The last intermediate gear of a micro servo runs greased on a fixed 1.0 mm steel pin and carries 11.5 N on its wheel and 34 N on its pinion when the output is stalled at 5 V. It is driven at 3.25 to 1 by a pinion at y +6.0 (8 teeth, module 0.35, 25°, shift +0.5, tip 3.75, root 2.2, z -0.35 to 2.5 mm from this gear's underside, a tooth facing the pin), and drives the output wheel on that same axis at 23 to 7 (module 0.4, 27°, shift -0.46, tip 9.81, root 8.06, z 2.5 to 6.65, a gap facing the pin). Up to z 2.5 the room is 5.2 mm in radius, from z 2.8 it is 2.04, another gear's end carries it at z 0, and a stop sits at z 6.85; 200,000 a year, for -30 to +60 °C.

Strength at the 7-tooth pinion governs. It meshes over the output wheel's whole 4.15 mm face, and its root stress at stall is estimated at 57 MPa. Acetal yields at about 65 MPa at room temperature but 45 MPa at 60 °C, so a hot stall could damage an acetal gear: the root stress would be 27% above yield. The narrow room above the wheel allows no bigger pinion. The gear is therefore moulded in unfilled PEEK, which still yields above 70 MPa at 60 °C, at least 1.2 times the root stress. The mould is cut for PEEK's shrinkage, a little over 1% where acetal takes about 2%, and is kept at about 180 °C so that the teeth crystallise fully.

What the tooth form can give is used. At 27° a shift of +0.36 is enough to avoid undercut on 7 teeth; at 20° it would take 0.59. The rim over the 1.05 mm bore is 0.49 mm.

The 26-tooth wheel is 2.15 mm thick and lies 0.35 mm under the output wheel, or 0.15 mm when the gear has risen to the stop. The gear is 6.65 mm long, which leaves 0.2 mm of end play below the stop. Wheel and pinion are injection moulded together, gated in a dimple underneath.

CAD program (build123d, mm):

```python
"""Third gear, moulded in unfilled PEEK."""

import math
from typing import NamedTuple
from build123d import *

BOTTOM_H = 5.3
MIDDLE_H = 10.6
DECK_Z = BOTTOM_H + MIDDLE_H
PIN_D = 1.0
RUNNING_PLAY = 0.05
END_PLAY = 0.2
PIN_BOSS_H = 0.2


class Teeth(NamedTuple):
    """A ring of involute teeth; the shifts leave the backlash. The flanks begin at form_d, and below it the gaps are hollowed clear of the mate's tips."""

    count: int
    module: float
    pressure_angle: float
    shift: float
    tip_d: float
    form_d: float
    root_d: float


THIRD_WHEEL = Teeth(26, 0.35, 25, -0.48, 9.64, 8.45, 8.09)
THIRD_PINION = Teeth(7, 0.4, 27, 0.36, 3.78, 2.52, 2.03)
FIRST_FACE = 0.8
SECOND_FACE = 1.2
THIRD_FACE = 2.15
OUTPUT_FACE = 4.15
WHEEL_GAP = END_PLAY + 0.15  # from each wheel up to the next
BORE_CHAMFER = 0.2
GEAR_GATE = (3.0, 0)
GATE_POCKET_D = 1.4
GATE_POCKET_DEPTH = 0.3
FIRST_Z = DECK_Z + PIN_BOSS_H
SECOND_Z = FIRST_Z + FIRST_FACE + WHEEL_GAP
THIRD_Z = SECOND_Z + SECOND_FACE + WHEEL_GAP
OUTPUT_Z = THIRD_Z + THIRD_FACE + WHEEL_GAP
STACK_TOP_Z = OUTPUT_Z + OUTPUT_FACE
ON_BASE = (Align.CENTER, Align.CENTER, Align.MIN)
SIDES = (-1, 1)


def level(z):
    return Plane.XY.offset(z)


def polar(radius, radians):
    return radius * math.cos(radians), radius * math.sin(radians)


def bore_tool(diameter, depth):
    """What a bore takes away, from its mouth at z = 0 upward, with its lead-in."""
    r = diameter / 2
    with BuildPart() as tool:
        with BuildSketch(Plane.XZ):
            Polygon((0, 0), (r + BORE_CHAMFER, 0), (r, BORE_CHAMFER), (r, depth), (0, depth), align=None)
        revolve(axis=Axis.Z)
    return tool.part


def gate_pocket(at):
    """A dimple under a wheel, which keeps the gate's mark clear of what passes below it."""
    with BuildPart() as pocket:
        with Locations(at):
            Cone(GATE_POCKET_D / 2, GATE_POCKET_D / 2 - GATE_POCKET_DEPTH, GATE_POCKET_DEPTH, align=ON_BASE)
    return pocket.part


def tooth_outline(teeth, toward, gap=False):
    """The outline of a gear, with a tooth (or a gap) pointing `toward` degrees."""
    pressure = math.radians(teeth.pressure_angle)
    base, tip, root = teeth.module * teeth.count / 2 * math.cos(pressure), teeth.tip_d / 2, teeth.root_d / 2
    pitch = 2 * math.pi / teeth.count

    def half_tooth(radius):
        angle = math.acos(min(base / radius, 1))
        return (math.pi / 2 + 2 * teeth.shift * math.tan(pressure)) / teeth.count + math.tan(pressure) - pressure - math.tan(angle) + angle

    foot = teeth.form_d / 2
    radii = [foot + (tip - foot) * (k / 4) ** 1.5 for k in range(5)]
    with BuildSketch() as outline:
        with BuildLine():
            for k in range(teeth.count):
                middle = math.radians(toward) + (k + 0.5 * gap) * pitch
                rising, falling = ([polar(r, middle + side * half_tooth(r)) for r in radii] for side in SIDES)
                Spline(*rising)
                ThreePointArc(rising[-1], polar(tip, middle), falling[-1])
                Spline(*falling)
                ThreePointArc(falling[0], polar(root, middle + pitch / 2), polar(foot, middle + pitch - half_tooth(foot)))
        make_face()
    return outline.sketch


wheel = THIRD_WHEEL
wheel_toward = 90
face = THIRD_FACE
pinion = THIRD_PINION
pinion_toward = 90
length = STACK_TOP_Z - THIRD_Z
shaft_d = PIN_D

with BuildPart() as gear:
    extrude(tooth_outline(wheel, wheel_toward, gap=True), face)
    extrude(level(face) * tooth_outline(pinion, pinion_toward), length - face)
    add(bore_tool(shaft_d + RUNNING_PLAY, length), mode=Mode.SUBTRACT)
    add(gate_pocket(GEAR_GATE), mode=Mode.SUBTRACT)

result = gear.part
```
